Two of these run lengthwise on the sheet floor of a robot's hull and hold up its battery and electronics trays. The yearly need is 80.

Lengths are measured forward from the front face of a cross tie, which the rear end meets.

- The floor is 3 mm steel, flat for 1,259 mm.
- Two 6 mm trays lie on top. Their 6.6 mm holes are at 25, 235, 275 and 500 mm, on the part's centre line. The trays must come off from above; nobody can reach underneath.
- A steel battery tray is fixed for good, centred at 1,051 mm and 224 mm long. With shocks it loads each part with about 0.7 kN.
- Cross beams pass over, 33 mm above the floor, and so do the lower edges of two bulkheads, 23 mm above it.
- Indoors, but condensation is possible.

A flat-topped member that can be welded to steel above and below suits this job, so I saw it from 40 × 20 × 3 mm mild steel box section. It is 1,245 mm long and stops 14 mm before the floor's bend. At 20 mm high it passes 3 mm under the bulkheads and 13 mm under the cross beams.

The trays need threads that work from one side. Four 9 mm holes in the top wall, at the trays' hole positions, take M6 blind rivet nuts. An M6 × 20 screw through a 6 mm tray reaches 14 mm down. The lower wall starts at 17 mm, so the screw can't strike it.

The 40 mm width gives the battery tray a broad seat and leaves metal on both sides of each nut. Resting on the floor along its whole length, the rail spreads the battery's load into the sheet and stiffens it.

CAD program (CadQuery, mm):

```python
"""Floor rail, drawn about its middle: +Z is forward, +Y is up, and the cross tie's face is at Z = -622.5.

The constants ending in _Y are places along the robot, counted rearward; there the tie's face is at 555.
"""

import cadquery as cq

RIVET_NUT = (9, 12)
TUBE = 40
TUBE_WALL = 3
RAIL_H = 20
RAIL_Y = (-690, 555)
CONTROL_Y = (40, 295)
DRIVER_Y = (305, 545)


def box_section(w, h, wall, length):
    bore = cq.Workplane("XY").box(w - 2 * wall, h - 2 * wall, length).edges("|Z").fillet(wall)
    return cq.Workplane("XY").box(w, h, length).edges("|Z").fillet(2 * wall).cut(bore)


TRAY_SCREW_Y = {"control": (CONTROL_Y[0] + 15, CONTROL_Y[1] - 15), "driver": (DRIVER_Y[0] + 15, DRIVER_Y[1] - 15)}

rail = box_section(TUBE, RAIL_H, TUBE_WALL, RAIL_Y[1] - RAIL_Y[0])
screw_holes = (
    cq.Workplane("XZ", origin=(0, RAIL_H / 2, 0))
    .pushPoints([(0, sum(RAIL_Y) / 2 - y) for pair in TRAY_SCREW_Y.values() for y in pair])
    .circle(RIVET_NUT[0] / 2)
    .extrude(TUBE_WALL)
)

result = rail.cut(screw_holes)
```
